The body of a welding robot's wrist swings in a fork and carries the turning tool flange. Bend axis y and flange axis x cross at the datum.

- At y = 54: reducer output, 62 mm across, eight M4 threads on 46, one 4 mm dowel hole.
- From y = −46 to −56: bearing 70 x 90 x 10 on the hub of a bevel pinion, 69 mm over the teeth.
- At x = 73: back of a crossed roller bearing, 120 mm outside, 15 thick, eight M5 screws on 105. It carries the mating wheel, 85 mm over the teeth.
- A 26 mm torch cable comes from behind and leaves along x through a liner, 50 mm outside.
- Fork faces: 116 mm apart, on bosses 114 across round the bend axis. Beyond the bosses the fork's arms are 132 apart. The wrist bends 150° each way.
- Peak bend torque 56 N m.
- Gears in grease, spatter outside.
- 100 a year, on three-axis mills.

Cable and grease want the same middle, so the body is split by a wall. It is milled from a 6061-T6 block, with every seat square to x or y so that a three-axis mill reaches it.

A slot 55 wide, open behind, above and below, takes the cable as far as x = 20.5. The wheel's room, 87 across, starts at 24.5 and leaves a 4 mm wall. The pinion's room is 74 across.

The reducer's M4 screws are put in from the slot, through a 24 mm cheek. The driver passes through 6 mm holes in the far wall, which are plugged afterwards. There are seven, since an eighth would stand in the gear room's wall. At 4 kN each, 7 × 4,000 × 0.15 × 0.023 = 97 N m, 1.7 times the peak.

The body is 112 wide, 2 mm clear of each fork face. The front is a disc of 126 round the bearing. It starts 60 from the bend axis, 3 mm outside the fork's bosses, and swings between the arms with 3 mm on each side.

The model, in CadQuery:

```python
"""Wrist housing. Open toward the forearm for the torch cable; the bevel pair's room is closed by two sealed bearings, the liner and its seal."""

import math
import cadquery as cq

PLANES = {"X": "YZ", "Y": "XZ", "Z": "XY"}
CENTRE = [(0, 0)]


def ring(circle, count, start=0, at=(0, 0)):
    """Places on a bolt circle."""
    turns = [math.radians(start + 360 * k / count) for k in range(count)]
    return [(at[0] + circle / 2 * math.cos(t), at[1] + circle / 2 * math.sin(t)) for t in turns]


def both(size, middle=0):
    return [middle - size, middle + size]


PITCH = {3: 0.5, 4: 0.7, 5: 0.8, 6: 1, 8: 1.25, 10: 1.5, 12: 1.75, 16: 2, 20: 2.5}
CLEAR = {3: 3.4, 4: 4.5, 5: 5.5, 6: 6.6, 8: 9, 10: 11, 12: 13.5, 16: 17.5, 20: 22}
WRIST_GEAR = dict(flange=95, thick=8, circle=84, screw=3, body=74, depth=25.5, face=19, length=51.5, bore=21, shaft=26, output=62, out_circle=46, out_screw=4, out_count=8, input=34, in_circle=27.5, in_screw=3, pin=4)
PILOT_H = 2  # how far a unit's output or input enters what it carries
GAUGE_PIN = 4  # each joint has a reamed hole on both its sides; a two-pin gauge enters them at its zero
CHEEK_Y = 54  # the faces of the two reducers' outputs
CROSS_ROLLER, CROSS_ROLLER_X = (55, 120, 15), 73
RING_SCREWS = ring(105, 8, 22.5)
PINION_BEARING = (70, 90, 10)  # 61814
PINION_SEAT, PINION_RELIEF, SHAFT_RELIEF = PINION_BEARING[1] - 0.03, 84, 28  # N7; room for its inner ring, and for the end of a unit's input
HEAD_D, HEAD_X, CHEEK_R, CHEEK_FACE = 126, (60, 80), 52, CHEEK_Y + PILOT_H
SLOT_X, SLOT_Y = 20.5, (-25, 30)  # the torch cable's way
WHEEL_ROOM, PINION_ROOM = (87, 24.5), (74, -31)  # diameter and floor; together they are the closed room for the bevel pair's grease
WRIST_LINER = (46, 50)
WRIST_PIN_SEAT, WRIST_PIN_FLOOR = WRIST_GEAR["pin"] - 0.03, CHEEK_Y - 7.5  # it is pressed into the wrist housing or the bevel pinion, down to the reamer's run-out
GREASE_AT = (42, 0)
WRIST_ZEROS = [("Z", CHEEK_R + 1, CHEEK_R - 6, (0, 43)), ("Z", -HEAD_D / 2 - 1, 6 - HEAD_D / 2, (66, 0))]


def spot(axis, at, w):
    return {"X": (w, at[0], at[1]), "Y": (at[0], w, at[1]), "Z": (at[0], at[1], w)}[axis]


def rod(axis, d, start, end, spots=CENTRE):
    length = start - end if axis == "Y" else end - start  # the XZ plane's normal is -Y
    plane = cq.Workplane(PLANES[axis], origin=spot(axis, (0, 0), start))
    return plane.pushPoints(spots).circle(d / 2).extrude(length)


def tapped(axis, size, face, end, spots):
    """Blind threads from the face to the end, drilled three pitches deeper."""
    drilled = end + math.copysign(3 * PITCH[size], end - face)
    return rod(axis, size - PITCH[size], face, drilled, spots).union(rod(axis, size, face, end, spots))


def lead_in(axis, d, face, end, size=0.8):
    """A seat from the face to the end, with a chamfer at its mouth."""
    mouth = cq.Solid.makeCone(
        d / 2 + size,
        d / 2 - size,
        2 * size,
        cq.Vector(*spot(axis, (0, 0), face)),
        cq.Vector(*spot(axis, (0, 0), end - face)),
    )
    return rod(axis, d, face, end).union(cq.Workplane(obj=mouth))


def block(xs, ys, zs):
    """A block between limits."""
    limits = (xs, ys, zs)
    return cq.Workplane().box(*(b - a for a, b in limits)).translate(tuple(sum(pair) / 2 for pair in limits))


def output_bolts(gear, at=(0, 0)):
    return ring(gear["out_circle"], gear["out_count"], 0, at)


def output_pin(gear):
    """Between two of the output's screws."""
    return ring(gear["out_circle"], 1, 180 - 180 / gear["out_count"])


def cheek_bolts():
    """The eighth would stand in the wall of the gears' room."""
    return output_bolts(WRIST_GEAR)[1:]


back, front = HEAD_X
housing = (
    rod("Y", 2 * CHEEK_R, *both(CHEEK_FACE))
    .union(block((0, back), both(CHEEK_FACE), both(CHEEK_R)))
    .union(rod("X", HEAD_D, back, front))
    .cut(block((-CHEEK_R, SLOT_X), SLOT_Y, both(HEAD_D)))
    .cut(lead_in("X", CROSS_ROLLER[1], front, CROSS_ROLLER_X, size=0.5))
    .cut(rod("X", WHEEL_ROOM[0], front, WHEEL_ROOM[1]))
    .cut(rod("X", WRIST_LINER[1], SLOT_X, WHEEL_ROOM[1]))
    .cut(tapped("X", 5, CROSS_ROLLER_X, CROSS_ROLLER_X - 12, RING_SCREWS))
    .cut(lead_in("Y", PINION_SEAT, -CHEEK_FACE, PINION_BEARING[2] - CHEEK_FACE))
    .cut(rod("Y", PINION_RELIEF, -CHEEK_FACE, PINION_BEARING[2] + 1 - CHEEK_FACE))
    .cut(rod("Y", PINION_ROOM[0], -CHEEK_FACE, PINION_ROOM[1]))
    .cut(rod("Y", 6, PINION_ROOM[1], SLOT_Y[0], cheek_bolts()))  # for the driver; plugged
    .cut(lead_in("Y", WRIST_GEAR["output"], CHEEK_FACE, CHEEK_Y, size=0.4))
    .cut(rod("Y", SHAFT_RELIEF, CHEEK_Y, CHEEK_Y - 2))
    .cut(rod("Y", CLEAR[4], CHEEK_Y, SLOT_Y[1], cheek_bolts()))
    .cut(rod("Y", WRIST_PIN_SEAT, CHEEK_Y, WRIST_PIN_FLOOR, output_pin(WRIST_GEAR)))
    .cut(rod("Z", 6, *both(CHEEK_R), [GREASE_AT]))
)
for axis, start, end, at in WRIST_ZEROS:
    housing = housing.cut(rod(axis, GAUGE_PIN, start, end, [at]))

result = housing
```
